When the user lets go of a drill press's handles, the drill must rise by itself. A spring round the feed shaft does this, inside a fixed cap.
- Load: about 2 kg (estimated), lifted by a pinion of 9 mm working radius, plus friction.
- Motion: the shaft turns 318 degrees for the full stroke. The spring is fitted wound one turn.
- Torque never above 0.6 N m, so that the handles stay light.
- Shaft: 10 mm, with a slit 0.8 mm wide through its axis, open at the end.
- Cap: 40 mm inside, 42 mm outside. A slot in its wall, 1.55 mm wide and open at the rim, starts 2.7 mm beside the axis. The outer end must hold there without a screw.
- Axial room inside: 12 mm.
- Grease and some dust; 5,000 a year.

Lifting takes 2 × 9.81 × 0.009 = 0.18 N m. The room is flat and round, so I use a spiral of strip, 10 x 0.6 mm, with 11 turns and about 812 mm of active length. It gives 206,000 × 10 × 0.6³ / (12 × 812) = 46 N mm per radian: 0.29 N m after the turn of preload and 0.54 N m at full stroke. The strip is then stressed to 540 / 0.6 = 900 N/mm², which calls for hardened spring steel.

The strip leaves 1 mm free on each side of the room. The turns lie 0.4 mm apart and reach 18.3 mm from the axis, inside the cap's 20 mm.

A straight tang drops into the shaft's slit. The outer end passes the cap's slot and turns back by 100 degrees with a 6 mm lip, so it leans toward the wall and cannot pull back through.

These bends have only 1.2 mm inside radius. The strip is therefore coiled soft, then hardened and tempered. The shape is drawn as fitted.

CAD program (OpenSCAD, mm):

```openscad
// Return spring. Spiral of strip, wound one turn tight: its tang lies in the shaft's slit; its hook passes the cap's slot and turns back over the wall

$fn = 180;

SPIRAL_W = 10;
SPIRAL_T = 0.6;
SPIRAL_R = 6.5;
SPIRAL_GROWTH = 0.5;
SPIRAL_HALVES = 22;    // even, so that the spiral ends on the hook's side
SPIRAL_BEND = 1.5;
SPIRAL_TANG = 4;
HOOK_R = 22.5;
HOOK_TURN = 100;
HOOK_LIP = 6;

function polar(r, a) = r * [cos(a), sin(a)];

// Points of an arc, without its start
function arc(centre, r, start, turn) =
    let (n = ceil($fn * abs(turn) / 360))
    [for (i = [1 : n]) centre + polar(r, start + turn * i / n)];

// One face of the strip, from tang to lip, at a distance out from its middle
function face(out) =
    let (
        spiral_end = SPIRAL_R + SPIRAL_HALVES * SPIRAL_GROWTH,
        hook = [HOOK_R - SPIRAL_BEND, SPIRAL_BEND]
    )
    concat(
        [[-SPIRAL_TANG, -out], [SPIRAL_R - SPIRAL_BEND, -out]],
        arc([SPIRAL_R - SPIRAL_BEND, SPIRAL_BEND], SPIRAL_BEND + out, -90, 90),
        [for (k = [0 : SPIRAL_HALVES - 1])
            each arc([(k % 2) * SPIRAL_GROWTH, SPIRAL_BEND],
                     SPIRAL_R + k * SPIRAL_GROWTH + out, 180 * (k % 2), 180)],
        arc([spiral_end + SPIRAL_BEND, SPIRAL_BEND], SPIRAL_BEND - out, 180, -90),
        [hook + [0, SPIRAL_BEND - out]],
        arc(hook, SPIRAL_BEND - out, 90, -HOOK_TURN),
        [hook + polar(SPIRAL_BEND - out, 90 - HOOK_TURN) + polar(HOOK_LIP, -HOOK_TURN)]
    );

function reversed(points) = [for (i = [len(points) - 1 : -1 : 0]) points[i]];

module spring() {
    linear_extrude(height = SPIRAL_W)
        polygon(concat(face(SPIRAL_T / 2), reversed(face(-SPIRAL_T / 2))));
}

spring();
```
